This part turns and feeds the cable of a toilet auger by hand. Its tip, the datum, screws into 13 right-handed cable turns of 2.3 mm pitch and 6.6 mm inside diameter; the joint stands 5.8 mm beyond the tip and must stay out of the bend in a guide tube of 17.25 mm bore, 644 mm below the tube's rim. At the other end a handle spins on bearings of 7.3 mm bore. From the handle's inner face, its first bearing ends at 14 mm, its second runs from 116 mm to a floor at 127 mm, and it needs 0.8 mm of play each way. A washer 1.6 mm thick, backed by a 2.5 mm cross pin, takes the handle's pull, and a 6 mm assembly plate must fit between that face and the crank's arm. The hand applies 1 N m with at most 20 N, pulls with 100 N and pushes with 50 N. It works wet; 30,000 a year.

The bearings call for a 7 mm rod, with room for 8 µm of zinc. Bright drawn S355 comes to size, so it is only cut, chamfered, thread rolled, bent, drilled and plated.

A 65 mm throw needs 15.4 N for 1 N m. The 100 N pull then gives 6,500 N mm, or 193 MPa, and about 250 MPa inside the bend, against 355. Both bends have an 11 mm radius, so one tool makes them.

The shank is 640 mm to the arm's centreline. Its bend lands on the tube's rim 636 mm from the tip, which leaves the joint 2 mm short of the tube's bend.

Rolling raises the thread to 7.4 mm over its crests and sinks it to 6.6 mm, over 29.9 mm; it is drawn plain.

The handle's face sits 11 mm from the arm's centreline, a gap of 7.5 mm for the plate. The upper leg ends 126.2 mm past that face, 0.8 mm short of the floor. The pin's hole is at 17.65 mm: bearing, play, washer and half a pin.

The model, in CadQuery:

```python
"""Crank rod."""

import cadquery as cq

ROD_D, ROD_R, THROW = 7, 11, 65
SHANK, ROD_CHAMFER = 640, 0.5
GROOVE = 0.4  # depth of the round thread on its tip, which has the cable's pitch and hand and is drawn plain
THREAD_D = ROD_D + GROOVE  # rolling raises the crests as far as it sinks the root
END_PLAY = 0.8
GRIP_L = 130
GRIP_GAP = 11
GRIP_FLOOR = 3
GRIP_LEG = GRIP_GAP + GRIP_L - GRIP_FLOOR - END_PLAY
PLUG_L = 14
WASHER_T = 1.6
PIN_D = 2.5
PIN_AT = GRIP_GAP + PLUG_L + END_PLAY + WASHER_T + PIN_D / 2  # from the crank's arm
WIRE = 2.3
PITCH = WIRE  # the turns are wound pressed together, so that the rated pull doesn't open them
SEAT_TURNS = 13
SEAT_L = SEAT_TURNS * PITCH

path = (
    cq.Workplane("YZ")
    .moveTo(0, 0)
    .lineTo(SHANK - ROD_R, 0)
    .tangentArcPoint((SHANK, ROD_R), relative=False)
    .lineTo(SHANK, THROW - ROD_R)
    .tangentArcPoint((SHANK + ROD_R, THROW), relative=False)
    .lineTo(SHANK + GRIP_LEG, THROW)
)
thread = cq.Workplane("XZ").circle(THREAD_D / 2).extrude(-SEAT_L)
# cross hole for the pin
pin_hole = (
    cq.Workplane("XY", origin=(0, SHANK + PIN_AT, THROW))
    .circle(PIN_D / 2)
    .extrude(ROD_D, both=True)
)

rod = (
    cq.Workplane("XZ")
    .circle(ROD_D / 2)
    .sweep(path)
    .union(thread)
    .faces("<Y or >Y")
    .edges()
    .chamfer(ROD_CHAMFER)
    .cut(pin_hole)
)

result = rod
```
